A cassette of wafers must not rattle in its closed pod, so something under the roof has to press it down with 10 to 25 N. Measured down from the roof's flat inner face, the cassette's top lies at 7.2 mm, and between 5.7 and 8.2 mm with tolerances. It can be pressed about 57 mm to either side of the middle. A 23.6 mm spigot hangs 3.8 mm from the roof's centre. At 46 mm to both sides of it, square to the pressing points, a 9.4 mm screw head hangs from a pad 1.2 mm thick, down to 3.7 mm; these heads should be shut off from the wafers. Everything must stay within 65 mm of the centre. Operators look in from above, and the pod is washed and dried at 60 °C.

I make spring and mounting in one moulding of clear polycarbonate: a disc 124 mm across and 1.7 mm thick, with two opposite wings bent down.

Free, the wings reach 4 mm below the top of a nominal cassette, which bends them back up. I estimate 18 N, still to be tested. Over the 43 mm from hub to toe the strain is about 1.5 x 1.7 x 4 / 43² = 0.55%, low enough for plastic that stays bent, though some force will creep away. The lowest cassette, 8.2 mm down, bends the wings only 3 mm, for 13.5 N when new, and can spare a quarter of that. With a reach of 2.8 mm and a disc of 1.8 mm it would get just under 10 N and could spare none. The highest cassette bends the wings 5.5 mm, for just under 25 N at a strain of 0.76%; a disc of 1.8 mm with this reach would press it with 29 N. The toes turn up so that they slide on the cassette without catching.

The flat middle lies 2 mm above the cassette and stops it if the pod is jolted.

The hub's bore clears the spigot by 0.2 to 0.3 mm all round, and six crush ribs, each 0.1 mm tight, grip it. No screw is needed, and the ribs take up moulding tolerance. Two round caps, 11 mm inside, close over the screw heads against their pads.

CAD program (FreeCAD, mm):

```python
"""Hold down. A clear spring disc under the pod's roof, drawn free; it presses the cassette onto the door, the pod's floor.

Heights count up from the pod's underside; the roof's flat inner face lies at z = 169.5.
"""

import math

import FreeCAD as App
import Part
from FreeCAD import Vector

EDGE_R = 0.8
PLAY, RUN = 0.2, 0.3  # clearances
WALL = 3
TOP_Z = 184
RECESS_Z = 172.5
HANDLE_SCREW_X = 46
WASHER_SEAT = 1.2
DOOR_H = 18.5
DOOR_Z = 0.8  # the latch draws the door up by this
SEAT_Z = DOOR_Z + DOOR_H
CASSETTE_H = 143  # SEMI E1
HOLD_D, HOLD_T, HOLD_Z, HOLD_RING_D, HOLD_RING_H, HOLD_HUB_D = 124, 1.7, 164.3, 70, 0.5, 27
HOLD_KNEE_Y, HOLD_TOE_Y, HOLD_BEND_R = 38, 57, 10
HOLD_PRESS = 4  # the cassette bends both wings up by this
SPIGOT_D = 23.6
CRUSH = 0.1
CRUSH_RIBS = 6
CAP_D, CAP_BORE, CAP_FLOOR = 14, 11, 1.2


def hold_down_line():
    """The hold-down's underside as (y, z): flat in the middle, with two wings that end in upturned toes."""
    toe_z = SEAT_Z + CASSETTE_H - HOLD_PRESS - RUN  # the bend rounds off RUN
    wing = [(HOLD_KNEE_Y, HOLD_Z), (HOLD_TOE_Y, toe_z), (HOLD_D / 2 + 1, toe_z + 1)]
    return [(-y, z) for y, z in reversed(wing)] + wing


def bent_edges(line, rise):
    """The line's edges with rounded bends, offset upwards by rise."""
    points = [Vector(0, y, z) for y, z in line]

    def offset(a, b):
        along = (b - a).normalize()
        return Vector(0, -along.z, along.y) * rise

    edges = []
    start = points[0] + offset(points[0], points[1])
    for before, corner, after in zip(points, points[1:], points[2:]):
        back = (before - corner).normalize()
        ahead = (after - corner).normalize()
        inward = (back + ahead).normalize()
        half = back.getAngle(ahead) / 2
        centre = corner + inward * (HOLD_BEND_R / math.sin(half))
        radius = HOLD_BEND_R - rise if inward.z > 0 else HOLD_BEND_R + rise
        reach = HOLD_BEND_R / math.tan(half)
        first = centre + (corner + back * reach - centre) * (radius / HOLD_BEND_R)
        last = centre + (corner + ahead * reach - centre) * (radius / HOLD_BEND_R)
        edges.append(Part.LineSegment(start, first).toShape())
        edges.append(Part.Arc(first, centre - inward * radius, last).toShape())
        start = last
    end = points[-1] + offset(points[-2], points[-1])
    edges.append(Part.LineSegment(start, end).toShape())
    return edges


ceiling = RECESS_Z - WALL
under = bent_edges(hold_down_line(), 0)
over = bent_edges(hold_down_line(), HOLD_T)
left = Part.makeLine(over[0].Vertexes[0].Point, under[0].Vertexes[0].Point)
right = Part.makeLine(under[-1].Vertexes[-1].Point, over[-1].Vertexes[-1].Point)
profile = Part.Face(Part.Wire(under + [right] + over[::-1] + [left]))
profile.translate(Vector(-HOLD_D, 0, 0))
spring = profile.extrude(Vector(2 * HOLD_D, 0, 0))
spring = spring.common(Part.makeCylinder(HOLD_D / 2, TOP_Z)).removeSplitter()
ring = Part.makeTorus(HOLD_RING_D / 2, HOLD_RING_H, Vector(0, 0, HOLD_Z + HOLD_T))
spring = spring.fuse(ring).removeSplitter()

# The hub grips the dome's spigot by crush ribs
floor_z = HOLD_Z + CAP_FLOOR
height = ceiling - HOLD_Z - CAP_FLOOR
base = Vector(0, 0, floor_z)
spring = spring.fuse(Part.makeCone(HOLD_HUB_D / 2, (HOLD_HUB_D - PLAY) / 2, height, base)).removeSplitter()
spring = spring.cut(Part.makeCone(SPIGOT_D / 2 + PLAY, SPIGOT_D / 2 + RUN, height, base)).removeSplitter()
rib_x = SPIGOT_D / 2 - CRUSH + EDGE_R
rib = Part.makeCylinder(EDGE_R, height - 1, Vector(rib_x, 0, floor_z))
tip = Part.makeCone(EDGE_R, EDGE_R / 2, 1, Vector(rib_x, 0, floor_z + height - 1))
for shape in (rib, tip):
    copies = [shape.rotated(Vector(0, 0, 0), Vector(0, 0, 1), i * 360 / CRUSH_RIBS) for i in range(CRUSH_RIBS)]
    spring = spring.fuse(copies).removeSplitter()

# Caps shut the heads of the handle's screws off from the wafers
for x in (-HANDLE_SCREW_X, HANDLE_SCREW_X):
    base = Vector(x, 0, floor_z)
    cap = Part.makeCylinder(CAP_D / 2, ceiling - WASHER_SEAT - HOLD_Z - CAP_FLOOR, base)
    spring = spring.fuse(cap).removeSplitter()
    spring = spring.cut(Part.makeCylinder(CAP_BORE / 2, ceiling - HOLD_Z, base)).removeSplitter()

result = spring
Part.show(result)
```
